A tracked pool cleaner needs 40,000 front wheels a year, each turning in chlorinated water on a fixed 10 mm axle 72.5 mm above the floor, in two pressed-in keyed bushes (14 mm outside, 7.2 mm long under a 1.5 mm flange). The wheel drives a track with a 3.5 mm band, 2 mm treads outside and, inside, teeth 2.4 mm high at 8 mm pitch; it is itself driven by a 20-tooth pinion of module 1.5, and drives a second one, both with axes 45 mm from its own. Measured outward from the track's middle plane, the track's teeth end at +14.4 mm, the pinions' teeth run from −17.7 to −10.3 with a thrust ring to −9.9, the frame's hub face lies at −11.2, and the side panel at +16 by the hub and +18.5 by the rim; the torque is 4 N m, 5.5 at peak, and the track pulls with 54 N.

The band's middle runs at 72.5 − 2 − 1.75 = 68.75 mm, and 2π × 68.75 / 8 gives 54 grooves. An offset of 45 mm plus the pinion's 15 mm pitch radius gives an internal ring of 60 mm, so 80 teeth. Peak torque puts 92 N on a tooth.

Acetal suits gear and grooves, which run wet without grease. It is injection moulded and fed through a diaphragm in the hub, because a gate at one side would pull the ring out of round. At least 2.2 mm of wall stays between gear and grooves.

A 2.5 mm flange starts at +15, 0.6 mm outside the track's teeth, and keeps the track from running off outward. The 3 mm web stands at −9.5, just clear of the thrust rings. The hub runs outward from it, 23.5 mm long, so the two bushes sit far apart against tilting. Six spokes stiffen the web, and six 13 mm holes between them drain it, inside the pinions' path.

CAD program (CadQuery, mm):

```python
"""Front wheel."""

import math
import cadquery as cq

DRAFT = 1
FINE = 0.6


def polar(r, angle, x=0, y=0):
    return x + r * math.cos(math.radians(angle)), y + r * math.sin(math.radians(angle))


BAND = 3.5
TRACK_PITCH = 8
TOOTH_H = 2.4
FRONT_GROOVES = 54
FRONT_R = FRONT_GROOVES * TRACK_PITCH / math.tau  # to the middle of the band
WHEEL_HALF, FLANGE_Z, WEB_Z, WEB_T = 17.5, 15, -9.5, 3  # from the track's middle plane; flange and frame guide the track by its teeth
HUB_D, HUB_BORE, HUB_OUT, WEB_ROUND = 20, 13, 14, 1.5  # the hub runs outward from the web
BUSH_KEY = (2, 3)
BUSH_D = 14
BUSH_DEEP = 7.5
MODULE = 1.5
RING_TEETH = 80
BACKLASH = 0.25


def lean(height, angle=FINE):
    return abs(height) * math.tan(math.radians(angle))


def turned(profile):
    """A profile of (radius, height) revolved about z."""
    return cq.Workplane("XZ").polyline(profile).close().revolve(360, (0, 0, 0), (0, 1, 0))


def above(z):
    return cq.Workplane("XY", origin=(0, 0, z))


def gear_outline(teeth, root, tip, thickness, plane):
    """Involute teeth of 20 degrees, the first on the x axis; thickness on the pitch circle."""
    pitch = MODULE * teeth / 2
    base = pitch * math.cos(math.radians(20))
    roll = lambda r: math.tan(math.acos(min(base / r, 1))) - math.acos(min(base / r, 1))
    half = lambda r: math.degrees(thickness / 2 / pitch + roll(pitch) - roll(r))
    outline = plane.moveTo(*polar(root, -half(root)))
    for k in range(teeth):
        at = 360 * k / teeth
        if k:
            outline = outline.lineTo(*polar(root, at - half(root)))
        outline = (
            outline.threePointArc(polar(pitch, at - half(pitch)), polar(tip, at - half(tip)))
            .lineTo(*polar(tip, at + half(tip)))
            .threePointArc(polar(pitch, at + half(pitch)), polar(root, at + half(root)))
        )
    return outline.close()


def grooved(r, grooves, z, less):
    """A wheel's rim with the grooves for the track's teeth."""
    points = []
    for k in range(grooves):
        for wide, deep in ((-2.3, 0), (-1.45, TOOTH_H + 0.2), (1.45, TOOTH_H + 0.2), (2.3, 0)):
            at = r - deep - less
            points.append(cq.Vector(*polar(at, 360 * k / grooves + math.degrees((wide + math.copysign(0.75 * less, wide)) / at)), z))
    return cq.Wire.makePolygon(points, close=True)


def keyway(d, mouth, way):
    """The notch for a bush's key, on the +x side of its seat."""
    return above(mouth).center(d / 2, 0).rect(2.2, BUSH_KEY[0] + 0.3).extrude(way * BUSH_KEY[1], taper=FINE)


r = FRONT_R - BAND / 2
bore, web_top, seat, inner_seat = r - TOOTH_H - 3.1, WEB_Z + WEB_T, HUB_OUT - BUSH_DEEP, WEB_Z + BUSH_DEEP

rim = cq.Solid.makeLoft(
    [grooved(r, FRONT_GROOVES, FLANGE_Z, 0.02), grooved(r, FRONT_GROOVES, -WHEEL_HALF, 0.02 + lean(WHEEL_HALF + FLANGE_Z))],
    True,
)
flange = above(FLANGE_Z).circle(r).extrude(WHEEL_HALF - FLANGE_Z)
pocket = (
    turned([(0, web_top), (bore, web_top), (bore + lean(WHEEL_HALF - web_top, DRAFT), WHEEL_HALF), (0, WHEEL_HALF)])
    .faces("<Z")
    .edges()
    .fillet(WEB_ROUND)
)
part = cq.Workplane(obj=rim).union(flange).cut(pocket)

pitch = MODULE * RING_TEETH / 2
ring = gear_outline(
    RING_TEETH, pitch - 0.9 * MODULE, pitch + 1.2 * MODULE, (math.pi * MODULE + BACKLASH) / 2, above(WEB_Z)
).extrude(-WHEEL_HALF)
part = part.cut(ring, clean=False)

hub = (
    turned([
        (0, web_top - 1),
        (HUB_D, web_top - 1),
        (HUB_D, web_top),
        (HUB_D / 2 + lean(HUB_OUT - web_top, DRAFT), web_top),
        (HUB_D / 2, HUB_OUT),
        (0, HUB_OUT),
    ])
    .edges("%CIRCLE")
    .edges(cq.selectors.RadiusNthSelector(1))
    .fillet(WEB_ROUND)
)
# spokes, with a drain hole between each two, clear of the pinions
spokes = (
    above(web_top)
    .polarArray((bore + HUB_D / 2) / 2, 0, 360, 6)
    .rect(bore - HUB_D / 2 + 2.2, 2.2)
    .extrude(HUB_OUT - 3.5 - web_top, taper=FINE)
)
part = part.union(hub.union(spokes), clean=False)

drains = above(WEB_Z).polarArray(21, 30, 360, 6).circle(13 / 2).extrude(WEB_T)
ways = (
    turned([
        (0, WEB_Z),
        (BUSH_D / 2, WEB_Z),
        (BUSH_D / 2, inner_seat),
        (HUB_BORE / 2, inner_seat),
        (HUB_BORE / 2, inner_seat + WEB_T),
        (HUB_BORE / 2 + 0.2, seat),
        (BUSH_D / 2, seat),
        (BUSH_D / 2, HUB_OUT),
        (0, HUB_OUT),
    ])
    .union(keyway(BUSH_D, WEB_Z, 1))
    .union(keyway(BUSH_D, HUB_OUT, -1))
)
part = part.cut(drains, clean=False).cut(ways, clean=False)

result = part
```
